At both ends of each table slide on a benchtop robot, a block stands on the deck, holds the slide's cover and, at the front end, gives the belt tensioner something to pull against. With two slides that is 1,200 a year. Take v from the slide's centre line and z from the deck. The deck has clearance holes for M4 at v = ±36, 4 mm in from its edge. The block may be up to 8 mm thick, since the bed starts 0.5 mm further in. The cover is 116 mm wide inside and 27 high; its end plate lies flat against the block's outer face, with M4 holes at v = ±45, z = 7.5. The tensioner is an M4 cap screw at v = 0, z = 6, turned from outside with the cover off. It pulls inward with about 125 N.

A piece of 6061-T6 flat bar, 112 x 25 x 8 mm, does all three jobs, sawn, drilled and tapped. Both ends get the same block, so there is one part to stock and it can't be fitted at the wrong end.

It stands 2 mm below the cover's top and 2 mm inside each of its sides. Two M4 threads, 8 mm deep, take screws from under the deck. Two more go through the outer face for the cover.

The tensioner's head is sunk 4.5 mm, so the cover's end plate closes over it, and 3.5 mm of metal carries the pull. Between the deck screws, 72 mm apart, the block bends with 125 x 72 / 4 = 2,250 N mm. Even with the whole 8 mm counterbore taken off its height, 17 x 8² / 6 = 181 mm³ remains, so the stress is 12 MPa.

The model, in CadQuery:

```python
"""Y end block."""

import cadquery as cq

PITCH = {3: 0.5, 4: 0.7, 5: 0.8, 6: 1.0, 8: 1.25}
CLEAR = {3: 3.4, 4: 4.5, 5: 5.5, 8: 9.0}
SINK_D = {3: 6.5, 4: 8.0, 5: 9.5, 8: 14.0}
SINK_DEPTH = {3: 3.5, 4: 4.5, 5: 5.5}
JACK_W = 6
Y_COVER_SCREW_V, Y_COVER_SCREW_W = 45, 7.5
END_T, END_W, END_H, END_SCREW_V = 8, 112, 25, 36
DOWN = cq.Workplane("YX")
LEFT = cq.Workplane("ZY", origin=(-END_T / 2, 0, 0))


def tapped(body, d, depth):
    """A blind thread, with the tap drill two pitches deeper."""
    return body.cboreHole(d - PITCH[d], d, depth, depth + 2 * PITCH[d])


block = cq.Workplane("XY").box(END_T, END_W, END_H, centered=(True, True, False))
block = tapped(
    block.copyWorkplane(DOWN).pushPoints([(k * END_SCREW_V, 0) for k in (-1, 1)]), 4, 8
)
block = (
    block.copyWorkplane(LEFT)
    .pushPoints([(Y_COVER_SCREW_W, k * Y_COVER_SCREW_V) for k in (-1, 1)])
    .hole(4)
)
block = (
    block.copyWorkplane(LEFT)
    .pushPoints([(JACK_W, 0)])
    .cboreHole(CLEAR[4], SINK_D[4], SINK_DEPTH[4])
)

result = block
```
